At a quadcopter's tail the video aerial screws on to a panel jack, which needs a bracket. Datum: the floor, midway between two upright posts; mm.

- The posts are 5.5 in diameter, 23 apart and 35 high, with a roof on top. The bracket goes down over them before the roof is fitted, and must not carry the roof's clamping force.
- The aerial's axis lies in the middle plane and leans back 53 degrees from upright. It crosses a point 37.5 high and 7.5 behind the posts.
- The aerial's plug ends 9.5 down the axis from that point. Below it come the jack's nut (1.6) and washer (0.5).
- The jack has a 6.35 thread and a hexagon flange, 8 across flats and 2 thick. It must not turn when the aerial is tightened by hand.
- The aerial weighs 8 g; allow for ten times that.
- 2,000 a year.

Upright jaws and a seat tilted by 53 degrees would ask for a mould with slides. Sintered PA12 builds both in one piece without a tool, and is tough enough to spring.

The jaws are bored 5.2 mm for the 5.5 mm posts, so they grip by 0.3 mm. Sintering strays by about 0.2 mm either way, which leaves 0.1 to 0.5 mm of grip; with a 5.4 mm bore some would come out 0.1 mm loose and rattle. The jaws are open, ending 1.2 mm past the posts' middle, and 12 mm tall to resist tipping. A lead-in at their lower ends helps them on to the posts.

A leg of 5 by 3.5 mm stands on the floor and takes the push of fitting. The top stays 0.3 mm below the roof, so no clamping force arrives.

The seat's face is 13 mm down the aerial's axis, which leaves 1.4 mm between nut and plug. It is 3 mm thick with a 6.7 mm hole, and a hexagon pocket behind it, 8.2 mm across flats, keeps the jack from turning.

The part in CadQuery (millimetres):

```python
"""Antenna holder. A slanted seat for the SMA jack. It slides down between the tail standoffs, and no frame screw bears on it."""

import math

import cadquery as cq

LEAD_IN = 0.3
SKID_T = 3.5
PLATE_T = 2.5
LONG_POST = 35
BOTTOM_Z = SKID_T - PLATE_T
ARM_Z = BOTTOM_Z + PLATE_T
TOP_Z = ARM_Z + LONG_POST
ROOF_Z = TOP_Z + PLATE_T
TAIL_POST = (11.5, 106)
ANTENNA_Y, ANTENNA_LEAN = 113.5, 53  # in the middle plane
SMA_HOLE = 6.7  # 0.2 over the standard's, as it is printed
HOLDER_AT, HOLDER_T, HOLDER_W, HOLDER_WALL = -13, 3, 12.5, (3, 10)
JAW_BORE, JAW_D, JAW_H, JAW_PAST = 5.2, 8, 12, 1.2  # open jaws that spring on the tail standoffs and end this far past their middle
HOLDER_LEG, HOLDER_LEG_Y, HOLDER_GAP = (5, 3.5), -1.25, 0.3  # it stands on the bottom plate and stays clear of the top plate
SMA_FLANGE_T = 2
SMA_POCKET_AF = 8.2


def both(*places):
    return [(side * x, y) for x, y in places for side in (1, -1)]


ANTENNA_PLACE = cq.Location((0, ANTENNA_Y, ROOF_Z), (1, 0, 0), -ANTENNA_LEAN)
HOLDER_PLACE = cq.Location((0, TAIL_POST[1], ARM_Z))

seat = cq.Plane(HOLDER_PLACE.inverse * ANTENNA_PLACE * cq.Location((0, 0, HOLDER_AT)))
top = LONG_POST - HOLDER_GAP
wall_x = TAIL_POST[0] - JAW_D / 2

slab = (
    cq.Workplane(seat)
    .rect(2 * wall_x, HOLDER_W)
    .extrude(-HOLDER_T - SMA_FLANGE_T)
    .edges(cq.selectors.ParallelDirSelector(seat.zDir))
    .fillet(1)
)

jaw_plane = cq.Workplane("XY", origin=(0, 0, top))
walls = (
    jaw_plane.pushPoints(both((wall_x, JAW_D / 4 - HOLDER_WALL[1] / 2)))
    .rect(*HOLDER_WALL)
    .extrude(-JAW_H)
    .edges("|Z")
    .fillet(1)
)
jaws = (
    jaw_plane.pushPoints(both((TAIL_POST[0], 0)))
    .circle(JAW_D / 2)
    .extrude(-JAW_H)
    .union(walls)
    .intersect(jaw_plane.rect(2 * (TAIL_POST[0] + JAW_PAST), 2 * HOLDER_WALL[1]).extrude(-JAW_H))
)

leg = (
    cq.Workplane("XY")
    .center(0, HOLDER_LEG_Y)
    .rect(*HOLDER_LEG)
    .extrude(top - JAW_H + 2)
    .edges("|Z")
    .fillet(1)
)

jaw_bottom = cq.Plane(origin=(0, 0, top - JAW_H), xDir=(1, 0, 0), normal=(0, 0, -1))
sma_hole = cq.Workplane(seat).circle(SMA_HOLE / 2).extrude(-HOLDER_T)
sma_pocket = (
    cq.Workplane(seat)
    .workplane(offset=-HOLDER_T)
    .polygon(6, SMA_POCKET_AF / math.cos(math.pi / 6))
    .extrude(-2 * SMA_FLANGE_T)
)

holder = (
    slab.union(jaws)
    .union(leg)
    .copyWorkplane(cq.Workplane(jaw_bottom))
    .pushPoints(both((TAIL_POST[0], 0)))
    .cskHole(JAW_BORE, JAW_BORE + 2 * LEAD_IN, 90)
    .cut(sma_hole)
    .cut(sma_pocket)
)

result = holder
```
